Please design the push button that passes a finger's press to a small switch inside a household robot; 60,000 a year.

Heights are from the top of the switch's plunger, on the button's axis. The plunger is 3.5 mm across, needs 3.5 N and moves 0.25 mm. A fixed bezel surrounds the button: its lower face is at 3.8, and its bore is 11.95 mm there, narrowing to 11.86 at the top. Its top face crosses the axis at 8.0 and slopes 7.5°. A slot in the bezel, 1.6 wide, runs from 3.8 to 6.2 on the uphill side and out to 7.2 from the axis.

The button goes in from the switch's side and must not come out through the bezel. Below the bezel there is room 18 mm across. The switch body, 6 mm square, ends 1.5 under the plunger's top. A finger must still find the button when it is pressed.

ABS suits a small visible part, and the cap is hollow to keep sink marks off it: its side wall is 1.3 mm and its top 1.35 to 1.6. The stem is a cross of thin ribs for the same reason.

The cap is 11.5 mm across, which leaves about 0.24 mm round it in the bezel. Its top follows the 7.5° slope and stands 0.3 mm proud, so after 0.25 mm of travel it is still not below the bezel. A shallow dish, 0.25 deep, marks the place for the finger.

A 13.6 mm flange, 1.1 thick, is wider than the bore and keeps the button in. It rests 0.4 mm under the bezel, so that stacked tolerances don't hold the switch down. A key 1.2 mm wide stands in the bezel's slot and stops the sloping top from turning. In the middle a 2.4 mm stem reaches down past the flange to the plunger. A solid one would be 2.6 mm thick where it meets the 1.35 mm top under the dish: almost twice that wall, so it would leave a sink mark where the finger goes. The stem is therefore a cross of two ribs within that round, 0.6 mm thick at the tip and, with 0.5° of draft, 0.72 mm at the root, which is 53% of the top's wall. Where the ribs cross, the largest ball that fits in the plastic is 1.54 mm, 14% over that wall; with a solid stem it would be 2.6 mm. A bore instead would need a core pin 6.7 mm long and only 1.2 mm thick, which bends too easily.

CAD program (CadQuery, mm):

```python
"""Button.

Z points from the switch to the finger. The top of the switch's plunger, from which the brief counts heights, is at Z = 63.5, and the button's axis is at X = -90.5, Y = 0.
"""

from math import radians, tan
import cadquery as cq

DRAFT = 0.75
FIELD_Z = 82.4  # height, at X = 0, of a sloping plane that lies BEZEL_H under the bezel's top face
FIELD_SLOPE = 7.5
BUTTON_X = -90.5
BUTTON_D = 11.5
BUTTON_DISH = (7, 0.25)
BEZEL_H = 1
BEZEL_LOW_Z = 67.3
BUTTON_PLAY = 0.4  # under the bezel, so that no tolerance holds the switch down
BEZEL_HOLE_D = 14.4
SWITCH_Z = 58.5
SWITCH = (6, 3.5, 5)  # width, body height, plunger height


def slope(angle):
    return tan(radians(angle))


def peg(d, z0, z1, draft=DRAFT):
    """A round post on the button's axis: d across at z0, narrowing toward z1 (widening, if the draft is negative)."""
    h = abs(z1 - z0)
    cone = cq.Solid.makeCone(d / 2, d / 2 - h * slope(draft), h, cq.Vector(BUTTON_X, 0, z0), cq.Vector(0, 0, z1 - z0))
    return cq.Workplane(obj=cone)


def rib(x, y, z0, z1, draft=DRAFT):
    """A rib on the button's axis, x by y at z0, narrowing toward z1."""
    less = abs(z1 - z0) * slope(draft)
    return (
        cq.Workplane("XY", origin=(BUTTON_X, 0, z0))
        .rect(x, y)
        .workplane(offset=z1 - z0)
        .rect(x - 2 * less, y - 2 * less)
        .loft(ruled=True)
    )


# that sloping plane; it rises toward +X
FIELD_B = cq.Plane(origin=(0, 0, FIELD_Z), xDir=(1, 0, slope(FIELD_SLOPE)), normal=(-slope(FIELD_SLOPE), 0, 1))


def over_field_b(height):
    """All that lies more than this height over the sloping plane."""
    return cq.Workplane(FIELD_B).workplane(offset=height).center(-100, 0).rect(100, 60).extrude(20)


BUTTON_FLANGE_D, BUTTON_FLANGE_Z = BEZEL_HOLE_D - 0.8, BEZEL_LOW_Z - BUTTON_PLAY - 1.1

flange = BUTTON_FLANGE_Z
button = peg(BUTTON_D, flange, 80, 0.6).cut(over_field_b(BEZEL_H + 0.3))
button = button.faces(">Z").edges().chamfer(0.4)
button = button.cut(peg(BUTTON_DISH[0], 80, flange).intersect(over_field_b(BEZEL_H + 0.3 - BUTTON_DISH[1])))

flange_disc = cq.Workplane("XY", origin=(BUTTON_X, 0, flange)).circle(BUTTON_FLANGE_D / 2).extrude(1.1)
button_key = cq.Workplane("XY", origin=(BUTTON_X + 4.8, 0, BEZEL_LOW_Z - BUTTON_PLAY - 0.5)).box(
    1.8, 1.2, 1.6 + BUTTON_PLAY + 0.5, centered=(False, True, False)
)
button = button.union(flange_disc).union(button_key)
button = button.cut(peg(BUTTON_D - 2.6, flange, 80).cut(over_field_b(BEZEL_H - 1.3)))

stem = peg(2.4, SWITCH_Z + SWITCH[2], 71, -DRAFT)
for x, y in ((0.3, 2), (2, 0.3)):  # stem on the switch: a cross of two ribs, thin enough to leave no sink mark in the dish
    button = button.union(stem.intersect(rib(2 * x, 2 * y, SWITCH_Z + SWITCH[2], 71, draft=-0.5)))

result = button
```
